One bracket, three jobs, in a sealed servo: back up the angle sensor, carry one end of the circuit board, and keep tugs on the lead away from its solder joints.

Datum: the sensor's axis at its back face, z up.
- The sensor is 10 mm square. Three 0.8 mm pins leave its back at x = 3.6, y = 0 and ±2.5, and run down to the board.
- Two bosses of the gear deck end at z = 0, at x = 1.2, y = ±6.65. They take 1.6 mm screws from below.
- The board's upper face is at z = -10.5. Two 1.6 x 5 thread-forming screws come up through the 0.8 mm board at x = -2.8, y = ±4.9.
- The lead's three cores, 1.4 mm thick, lie on the board along x at y = 0 and ±2.2.
- The case's side walls are at y = ±8.6.

The lead may be pulled by hand. 200,000 a year.

A plate with two legs takes on all three jobs in a single moulding. Glass-filled nylon keeps the legs stiff and holds the small screws' threads.

The plate is 1.2 mm thick and covers the sensor's back. Ears reach out to the two deck bosses, staying 0.3 mm clear of the case walls. Three holes of 1.1 mm, flared on the sensor's side, guide the long pins toward the board.

The legs reach 10.5 mm down to the board. Their pilot holes are 1.35 mm and 4.8 deep; the screws use 4.2 mm of that. From the plate's side each leg is cored out as well, so it has no thick middle and pins from both mould halves meet inside.

A web joins the legs and ends on the board. It is 2.4 mm thick there. Three arches in it have flat roofs 1.0 mm above the board and are 1.7 mm wide, so tightening the board's screws pinches each 1.4 mm core by 0.4 mm. Each core has about 0.9 mm of soft insulation in its thickness, which the pinch squeezes by 44%; at a stiffness of some 15 MPa that gives 6.7 MPa on 1.4 x 2.4 mm, or 22 N. With a friction of 0.4 above and below, a core holds about 18 N and the three together 54 N. A hand easily pulls 30 N. Arches 1.2 mm high in a web of 1.2 mm would have half the pinch over half the length and hold only 13 N, and the rest would go to the solder joints.

The three cores push on the board with 67 N between its screws. Even if the board only rested on the screws, a strip of it 8 mm wide would give by 0.11 mm, and the grip would still be 38 N. The board's designer is asked to keep ceramic capacitors, which crack when a board bends, out of that strip.

A solid web would be twice as thick as the plate, cool slowly and sink under the sensor. A slot from the plate's side, 1 mm wide and 8.3 mm deep, leaves two walls of 0.8 mm, and 1.2 mm over the arches.

The arches' width matters because insulation changes shape but hardly shrinks: a round arch 1.4 mm wide and 1.0 mm high has an opening of 1.2 mm² for a core of 1.5 mm², and the board would not seat. At 1.7 x 1.0 mm the core has room, and 0.5 mm of web is left between the arches.

The part in CadQuery (millimetres):

```python
"""Sensor holder. z = 0 is the sensor's back; x runs from the case's centre, so the sensor's axis is at x = -10."""

import cadquery as cq

DRAFT = 0.6
BASE_H = 4.5
MIDDLE_H = 16
DECK_Z = BASE_H + MIDDLE_H
OUTPUT_X = -10
DECK_SPIGOT = 1.1
POT_PLAY = 0.1  # a side
MOTOR_Z = DECK_Z - DECK_SPIGOT
MOTOR_L = 15
POT_W = 10
POT_H = 4.5
POT_PIN_PITCH = 2.5
POT_PIN_X = 3.6  # from its axis
POT_BACK_Z = MOTOR_Z - POT_H
BOARD_PIN_HOLE = 1.1
BOARD_Z = MOTOR_Z - MOTOR_L
LEAD_PITCH = 2.2
HOLDER_T = 1.2
HOLDER_H = POT_BACK_Z - BOARD_Z
HOLDER_SCREWS = [(-8.8, side * 6.65) for side in (-1, 1)]
LEG_X = -12.8
LEG_Y = 4.9
BOARD_SCREWS = [(LEG_X, side * LEG_Y) for side in (-1, 1)]
CLAMP_GAP = 1  # pinches each core by 0.4
CLAMP_L = 2.4  # along the cores
WEB_CORE = (1, 5.8)  # a slot from the plate's side, so that the web has thin walls
SMALL_HOLE = 1.8
SMALL_PILOT = 1.35
SMALL_PILOT_H = 4.8
SMALL_BOSS_D = 3.3
CORE_D = 1.4
CLAMP_W = CORE_D + 0.3  # room for the squeezed insulation
CORES = (-1, 0, 1)  # black, red, white


def bore(diameter, z0, z1, lead_in):
    """A bore about the z axis that has a lead-in at z0."""
    way = 1 if z1 > z0 else -1
    return (
        cq.Workplane("XZ")
        .polyline([(0, z0), (diameter / 2 + lead_in, z0), (diameter / 2, z0 + way * lead_in), (diameter / 2, z1), (0, z1)])
        .close()
        .revolve(360, (0, 0, 0), (0, 1, 0))
        .val()
    )


def at(points, tool):
    """Copies of a tool at the points."""
    return cq.Workplane("XY").pushPoints(points).eachpoint(lambda loc: tool.moved(loc))


holder = (
    cq.Workplane("XY", origin=(OUTPUT_X, 0, 0))
    .rect(POT_W + 2 * POT_PLAY, POT_W + 2 * POT_PLAY)
    .extrude(-HOLDER_T)
    .edges("|Z")
    .fillet(0.5)
)
for (x, y), rim in ((HOLDER_SCREWS[1], 0), (BOARD_SCREWS[1], 0.4)):
    width = SMALL_BOSS_D + rim
    holder = holder.union(cq.Workplane("XY", origin=(x, 0, 0)).slot2D(2 * y + width, width, 90).extrude(-HOLDER_T))

legs = (
    cq.Workplane("XY", origin=(0, 0, -HOLDER_T))
    .pushPoints(BOARD_SCREWS)
    .circle(SMALL_BOSS_D / 2 + 0.1)
    .extrude(HOLDER_T - HOLDER_H, taper=DRAFT)
)
web = (
    cq.Workplane("XY", origin=(LEG_X, 0, -HOLDER_T))
    .rect(CLAMP_L + 0.2, 2 * LEG_Y)
    .extrude(HOLDER_T - HOLDER_H, taper=DRAFT)
)
clamps = (
    cq.Workplane("YZ", origin=(LEG_X, 0, -HOLDER_H))
    .pushPoints([(k * LEAD_PITCH, 0) for k in CORES])
    .rect(CLAMP_W, 2 * CLAMP_GAP)
    .extrude(CLAMP_L, both=True)
)
web_core = (
    cq.Workplane("XY", origin=(LEG_X, 0, 0))
    .rect(*WEB_CORE)
    .extrude(CLAMP_GAP + HOLDER_T - HOLDER_H, taper=DRAFT)
)
holder = holder.union(legs).union(web).cut(clamps).cut(web_core)

clearance_h = HOLDER_H - SMALL_PILOT_H
clearance = cq.Solid.makeCone(SMALL_HOLE / 2 - 0.1, SMALL_HOLE / 2, clearance_h, cq.Vector(0, 0, -clearance_h))
holder = (
    holder.cut(at(BOARD_SCREWS, bore(SMALL_PILOT, -HOLDER_H, SMALL_PILOT_H - HOLDER_H, 0.2)))
    .cut(at(BOARD_SCREWS, clearance))
    .cut(cq.Workplane("XY").pushPoints(HOLDER_SCREWS).circle(SMALL_HOLE / 2).extrude(-HOLDER_T))
    .cut(at([(OUTPUT_X + POT_PIN_X, k * POT_PIN_PITCH) for k in CORES], bore(BOARD_PIN_HOLE, 0, -HOLDER_T, 0.3)))
)

result = holder
```
